Three idler gears in each cassette deck turn on pins of this kind, so 300,000 are needed a year.
- The gear is 3.4 mm wide with a 2.15 mm bore. It needs about 0.2 mm of end play and must not come off.
- The pin is held in an acetal boss with a 1.95 mm hole at least 4.5 mm deep. The boss's face is 0.1 mm from the gear.
- Gear forces on the pin stay under 2.5 N, at up to about 410 rpm.
- One of the three is fitted last, from behind, through a 5.3 mm hole in the flywheel. There the flywheel's face is only 1.4 mm from the gear's free side.
- No tool can reach the boss's far side at that stage.

Since only one side can be reached, the pin has to be pushed in and hold itself. I make it a headed pin: 2 mm shank, 7.5 mm long. Gear and end play take 3.6 mm of that and leave 3.9 mm in the boss. The shank is 0.05 mm larger than the hole, and a knurl near the tip bites into the acetal. A small chamfer starts it straight.

The head keeps the gear on. At 3.8 mm diameter it covers the bore well and still passes the 5.3 mm hole. It is 0.7 mm thick, so with 0.1 mm of play it stays 0.6 mm clear of the flywheel.

Strength is no issue: 2.5 N at 1.8 mm from the boss bends the shank with under 6 MPa. I cold head it from C10C steel, the cheapest way to a head and shank at this number, and nickel plate it as a smooth, rust-free journal.

The model, in OpenSCAD:

```openscad
// Axle pin.

$fn = 96;

SHAFT_D = 2;
AXLE_L = 7.5;

length = AXLE_L;

// (radius, z) about the Z axis
rotate_extrude()
    polygon([
        [0, -0.7],
        [1.9, -0.7],
        [1.9, 0],
        [SHAFT_D / 2, 0],
        [SHAFT_D / 2, length - 0.3],
        [SHAFT_D / 2 - 0.2, length],
        [0, length],
    ]);
```
